A driverless truck charges through two flat copper bars on its flank, at 29 V and 100 A. Design the piece that holds the bars on the steel skirt and keeps them apart from it and from each other.

Take the centre of the skirt's opening as datum; the opening is 96 mm wide and 90 high. The skirt has an M6 thread 62 mm to each side of centre. The bars are 130 x 30 x 6 mm, lie level, and are centred 28 mm above and below. Each has M6 screws 30 mm to each side of its middle, with nuts inside the truck, and a 20 mm copper post in its middle that runs through to a cable lug.

There is room for 64 mm down, to the beam of a safety scanner that looks along the flank, 90 up, to a cover, and 84 toward the drive end, to that scanner's bracket. Contact faces: within the bumper's line, 75 mm out from the skirt. 100 a year.

Insulation comes first, so the piece is acetal. At 100 a year a mould can't pay, and a flat plate can be routed from sheet and drilled in a jig.

It measures 160 x 116 mm, which leaves 15 mm of plastic beyond the bars on every side and covers the skirt's opening all round. At 15 mm thick, with 6 mm bars, it puts the contact faces 21 mm out, well inside the bumper's line. The plate ends 6 mm above the scanner's beam and 4 mm short of its bracket.

The two fixing holes lie at mid height, in the 26 mm gap between the bars. An 18 mm washer there still leaves 4 mm to each bar. The bar screws fall inside the skirt's opening, so their nuts never touch steel.

The post holes are 22 mm, 1 mm clear all round. The posts pass freely, and the plastic is not part of the clamped current joint, where it would creep and loosen it.

The model, in OpenSCAD:

```openscad
// Charge block.

$fn = 96;

CLEAR_M6 = 6.6;  // ISO 273 clearance hole
SIDES = [-1, 1];
CHARGE_T = 15;
BAR_V = 28;
BAR_SCREW_U = 30;
CHARGE_SCREWS = [[-62, 0], [62, 0]];
TERMINAL_D = 20;

PLATE_W = 160;
PLATE_H = 116;
PLATE_R = 10;
eps = 0.1;

module centred(w, h, r) {
    offset(r = r)
        square([w - 2 * r, h - 2 * r], center = true);
}

module holes(d, spots) {
    for (spot = spots)
        translate([spot[0], spot[1], -eps])
            cylinder(d = d, h = CHARGE_T + 2 * eps);
}

difference() {
    linear_extrude(height = CHARGE_T)
        centred(PLATE_W, PLATE_H, PLATE_R);
    holes(CLEAR_M6, concat(CHARGE_SCREWS, [for (u = SIDES, v = SIDES) [u * BAR_SCREW_U, v * BAR_V]]));
    holes(TERMINAL_D + 2, [for (s = SIDES) [0, s * BAR_V]]);
}
```
